100,000 a year are needed of the cover that closes a small quadcopter from below; the repair bench takes it off first. In mm from the floor midway between the motors (y aft, z up), it meets the frame at z 23.2, where the body is 35.2 wide and runs from y -30.4 to 27.8. Ahead of the cover, from y -30.6, the nose carries the belly on: a tub of its own, open aft, with its underside at z 16. The frame has 1.1 pilot holes at (±14.3, -25.3) and (±19.6, 4.3), and pegs 2.0 across and 3.2 long at (±19.2, 27.8). Lead hollows beside the body, whose walls reach x ±24.7 and run from y 0.7 to 14.2, also need covering. A circuit board at z 20.4 needs 3 under it and gives off about 1.2 W. Through the tail come a socket 6.2 wide at x -1.8, z 19.8 to 24, and a switch knob sweeping 4 about x 7.7, z 20.8 to 22.8. Nothing may hang below z 12.

A shallow tub in ABS, moulded with a 1.1 mm skin, closes the belly. Its outside floor at z 16 leaves 3.3 mm under the board and keeps well above the limit.

At the tail, two posts outside the tub take the frame's pegs in 2.3 mm holes, so the rear is located without screws. Four screws hold the rest. The front pair sits in wells that hide the heads. The other pair goes through flat wings, 1.5 mm thick, which also cover the lead hollows.

The openings for socket and knob run out at the upper edge. The mould can then form them without a slide, and the pan drops away past both parts when it is removed. Fifteen slots of 1.6 x 9 mm in the floor let the board's heat out.

At the open front end the inner side walls lean 3 degrees, because the mould's core runs on there and has to shut against the cavity without scraping.

The model, in CadQuery:

```python
"""Belly pan."""

import math
import cadquery as cq

DRAFT = 0.6
SKIN = 1.1  # thickness of the pan's walls and floor
SHUT_OFF, LAND_PROUD = 3, 0.05  # the lean of inner faces along which a mould's halves go on to shut on each other, and their lands' least height
CLEAR_D = 1.7
WELL_D, WELL_BOSS_D, WELL_FLOOR = 3.2, 5.2, 1  # wells that take a screw's head
MOTOR_X, MOTOR_Y = 44.5, 46
FRAME_FOOT = 23.2
BODY_FRONT = -30.4
BODY_REAR = 27.8
BODY_X = 15.1
BODY_FOOT_X = 17.6
POST = (19.2, 27.8)
PEG_D = 2
PAN_SCREWS = [(14.3, -25.3), (19.6, 4.3)]
BELLY_Z, BELLY_CHAMFER = 16, 1.2
PAN_POST_D = 3.9
WING, WING_Z = [(16.8, 0.3), (18, 0.3), (24.5, 3.9), (24.5, 12.4), (21.9, 14.2), (16.8, 14.2)], 21.7
VENT_W, VENT_L, VENT_X, VENT_Y = 1.6, 9, (-9, -4.5, 0, 4.5, 9), (-9, 8, 20)
FLIGHT_Z = 24
FLIGHT_Y = (-22.3, 26)
POWER_AT = (-1.8, 22.6)
POWER_SIZE = (6.2, 6.6, 4.2)
SWITCH_AT = (7.7, 23.8)
SWITCH_SIZE = (8.6, 4.4, 4.4)
KNOB_W = 2
KNOB_TRAVEL = 2
TAIL_PLAY = 0.3


def lean(height, draft=DRAFT):
    """How far a drafted wall leans over that height."""
    return abs(height) * math.tan(math.radians(draft))


def whole(half):
    """An outline's half at +x, completed by its mirror image."""
    return [*half, *[(-x, y) for x, y in reversed(half) if x]]


def oblong(x0, x1, y0, y1):
    return [(x0, y0), (x1, y0), (x1, y1), (x0, y1)]


def grown(outline, by):
    """The outline with each side moved outward."""
    turn = math.copysign(1, sum(a[0] * b[1] - b[0] * a[1] for a, b in zip(outline, [*outline[1:], outline[0]])))
    corners = []
    for before, at, after in zip([outline[-1], *outline], outline, [*outline[1:], outline[0]]):
        m, n = ((cq.Vector(*b) - cq.Vector(*a)).normalized().cross(cq.Vector(0, 0, turn)) for a, b in ((before, at), (at, after)))
        corner = cq.Vector(*at) + (m + n) * (by / (1 + m.dot(n)))
        corners.append((corner.x, corner.y))
    return corners


def faceted(*rings):
    """A solid with flat faces through rings of corners."""
    outlines = [rings[0], rings[-1]]
    for low, high in zip(rings, rings[1:]):
        outlines += [[low[k - 1], low[k], high[k], high[k - 1]] for k in range(len(low))]
    faces = [cq.Face.makeFromWires(cq.Wire.makePolygon(outline, close=True)) for outline in outlines]
    return cq.Workplane(obj=cq.Solid.makeSolid(cq.Shell.makeShell(faces)))


def level(outline, z):
    return [(x, y, z) for x, y in outline]


def drafted(outline, z0, z1, draft=DRAFT):
    """The outline at z0, drawn to z1 and narrowing on the way."""
    return faceted(level(outline, z0), level(grown(outline, -lean(z1 - z0, draft)), z1))


def peg(at, d, z0, z1, draft=DRAFT):
    """A round boss, or the pin for a hole: d across at z0, narrowing toward z1."""
    return cq.Workplane(
        obj=cq.Solid.makeCone(d / 2, d / 2 - lean(z1 - z0, draft), abs(z1 - z0), cq.Vector(*at, z0), cq.Vector(0, 0, z1 - z0))
    )


def pair(shape):
    """The shape at +x and its mirror image."""
    return shape.mirror("YZ", union=True)


def tail_opening(x, half, low):
    """An opening in the tail, on the seam between frame and belly pan."""
    slope = lean(FRAME_FOOT - low, 3)
    return (
        cq.Workplane("XZ", origin=(0, FLIGHT_Y[1], 0))
        .polyline([(x - half, low), (x + half, low), (x + half + slope, FRAME_FOOT), (x - half - slope, FRAME_FOOT)])
        .close()
        .extrude(FLIGHT_Y[1] - BODY_REAR - 1)
    )


def pan_tub(inset=0, past=6):
    """A tub with drafted walls and a chamfer round its floor."""
    plan = whole([(BODY_FOOT_X, BODY_FRONT - past), (BODY_FOOT_X, BODY_REAR - 3.5), (BODY_X + 0.1, BODY_REAR + 0.1)])
    knee = BELLY_Z + BELLY_CHAMFER + inset * 0.4
    wall = inset + lean(FRAME_FOOT - knee, 1)
    return faceted(
        level(grown(plan, -wall - knee + BELLY_Z + inset), BELLY_Z + inset),
        level(grown(plan, -wall), knee),
        level(grown(plan, -inset), FRAME_FOOT),
    )


def shut_off_lands(wall_x, top, y0, y1):
    """Lands inside both walls at a tub's open end. They thicken toward the floor, so that the core leans by SHUT_OFF where it leaves the piece."""
    return pair(drafted(oblong(wall_x - LAND_PROUD - lean(top - BELLY_Z, SHUT_OFF), wall_x + 2 * SKIN, y0, y1), BELLY_Z, top + 1, SHUT_OFF))


def pan_room(past=6):
    """The pan's inside, which runs on past its open end. The lands end in the front screw wells."""
    return pan_tub(SKIN, past).cut(shut_off_lands(BODY_FOOT_X - SKIN, FRAME_FOOT, BODY_FRONT - past - 2, PAN_SCREWS[0][1]))


floor = BELLY_Z + SKIN
wing = cq.Workplane("XY", origin=(0, 0, WING_Z)).polyline(WING).close().extrude(FRAME_FOOT - WING_Z)
pan = (
    pan_tub()
    .union(pair(wing))
    .cut(pan_room())
    .intersect(drafted(oblong(-MOTOR_X, MOTOR_X, BODY_FRONT, MOTOR_Y), FRAME_FOOT, BELLY_Z - 1))
)

# posts that take the frame's pegs
x, y = POST
post = peg(POST, PAN_POST_D, FRAME_FOOT, floor).union(
    drafted([(x - 3.4, y - 1.7), (x - 2.6, y - 2.7), (x + 0.3, y - 0.5), (x - 0.5, y + 0.5)], FRAME_FOOT, floor + 0.6)
)
# the hole for a peg of the frame, with its lead-in
peg_hole = peg(POST, PEG_D + 0.3, FRAME_FOOT, BELLY_Z + 2 * SKIN + 1).union(
    peg(POST, PEG_D + 0.9, FRAME_FOOT, FRAME_FOOT - 0.35, 45)
)
pan = pan.union(pair(post)).cut(pair(peg_hole))

# screw wells, openings in the tail and vents
well_boss = peg(PAN_SCREWS[0], WELL_BOSS_D + 0.1, floor, FRAME_FOOT)
screw_well = peg(PAN_SCREWS[0], WELL_D + 0.2, BELLY_Z, FRAME_FOOT - WELL_FLOOR)
screw_holes = (
    cq.Workplane("XY", origin=(0, 0, BELLY_Z))
    .pushPoints(PAN_SCREWS)
    .circle(CLEAR_D / 2)
    .extrude(FRAME_FOOT - BELLY_Z)
)
knob_z = FLIGHT_Z - (SWITCH_SIZE[2] + KNOB_W) / 2
vents = (
    cq.Workplane("XY", origin=(0, 0, BELLY_Z))
    .pushPoints([(x, y) for x in VENT_X for y in VENT_Y])
    .slot2D(VENT_L, VENT_W, 90)
    .extrude(SKIN)
)
pan = (
    pan.union(pair(well_boss))
    .cut(pair(screw_well))
    .cut(pair(screw_holes))
    .cut(tail_opening(POWER_AT[0], POWER_SIZE[0] / 2 + TAIL_PLAY, FLIGHT_Z - POWER_SIZE[2] - TAIL_PLAY))
    .cut(tail_opening(SWITCH_AT[0], (KNOB_W + KNOB_TRAVEL) / 2 + TAIL_PLAY, knob_z - TAIL_PLAY))
    .cut(vents)
)

result = pan
```
